- We need a stand for a feeding robot arm that sits on a dining table and is clamped there for full reach.
- The arm's foot is a 108 mm disc. Under it is a 39.8 mm spigot, 4 long, and four M6 threads on a 70 mm circle, at 62° from the stand's X axis and every 90° on.
- A cable clip lies on top; its M4 screw is 69.5 mm from the centre, at 298°.
- Table clamps need at least 40 mm of free edge beside the foot.
- The arm can lean on it with 30 N m in any direction.
- It should add at least 2 kg of ballast for when the arm is parked unclamped, but stay under 3 kg, since a carer lifts it.
- Food and drink get spilled on it, and it is wiped daily. Nothing may scratch the table.
- 20 a year.

The stand is ballast, clamping edge and mounting face in one, so a flat plate does it. I take stainless 304: it stands spills and wiping without a coating, and 230 × 230 × 6 mm weighs 2.5 kg. The same plate in aluminium would weigh 0.8 kg and miss the ballast.

A 230 mm square leaves 61 mm beside the 108 mm foot, enough for the clamps. Held along one edge, 30 N m bends the full width with 30,000 / (230 × 6² / 6) = 22 MPa, so 6 mm is ample for strength; the weight decides it.

The outline and the 40 mm centre hole are laser cut. The hole takes the foot's spigot, which stops 2 mm short of the underside. The four M6 screws are countersunk from below, 0.2 mm under flush, so the plate lies flat. The clip's M4 thread goes through the plate. Tumbling takes the burr off the edges, and the corners have a 2 mm radius.

Bare steel on the table would scratch it when the stand is shifted or grit gets under it. So I have a self-adhesive silicone rubber sheet, 1 mm thick, stuck to the underside once the plate is tumbled and degreased. It covers the underside out to the edges, with a 40 mm hole in the middle and 16 mm holes at the four M6 screws, which clear their 13.8 mm countersinks and leave the screws within reach. The sheet adds 0.06 kg, so the stand stays under 3 kg.

CAD program (OpenSCAD, mm):

```openscad
// Table plate: the steel alone. A silicone rubber sheet, 1 mm thick, is stuck to its underside.

$fn = 96;
eps = 0.01;

CLEARANCE = 6.6;  // M6
SUNK_HEAD = 2.24;  // ISO 10642 head, in thread diameters

P_CLIP_SCREW = 10.5;  // from the bundle to the screw
PLATE = [230, 6, -17];  // side, thickness, and its turn under the arm in degrees, which is taken back out of the arm's angles below
CORNER = 2;
FOOT_SPIGOT = 40;
LEAD_CLIP = [59, -79];  // radius and angle; holds the six leads beside the foot
PLATE_SCREW = 6;
PLATE_SCREW_CIRCLE = 70;
PLATE_SCREW_SINK = 0.2;
CLIP_SCREW = 4;

module bolt_circle(d, count, first = 0) {
    for (k = [0 : count - 1])
        rotate(first + 360 * k / count)
            translate([d / 2, 0, 0])
                children();
}

// Through hole with its 90 degree countersink in the underside
module countersunk(size, clearance, depth, sink) {
    r = clearance / 2;
    mouth = SUNK_HEAD * size / 2 + sink;
    translate([0, 0, -eps]) {
        cylinder(r = r, h = depth + 2 * eps);
        cylinder(r1 = mouth + eps, r2 = r, h = mouth - r + eps);
    }
}

module tapped(size, depth) {
    translate([0, 0, -eps])
        cylinder(d = size, h = depth + 2 * eps);
}

module plate() {
    difference() {
        linear_extrude(PLATE[1])
            difference() {
                offset(r = CORNER)
                    square(PLATE[0] - 2 * CORNER, center = true);
                circle(d = FOOT_SPIGOT);
            }

        bolt_circle(PLATE_SCREW_CIRCLE, 4, 45 - PLATE[2])
            countersunk(PLATE_SCREW, CLEARANCE, PLATE[1], PLATE_SCREW_SINK);

        rotate(LEAD_CLIP[1] - PLATE[2])
            translate([LEAD_CLIP[0] + P_CLIP_SCREW, 0, 0])
                tapped(CLIP_SCREW, PLATE[1]);
    }
}

plate();
```
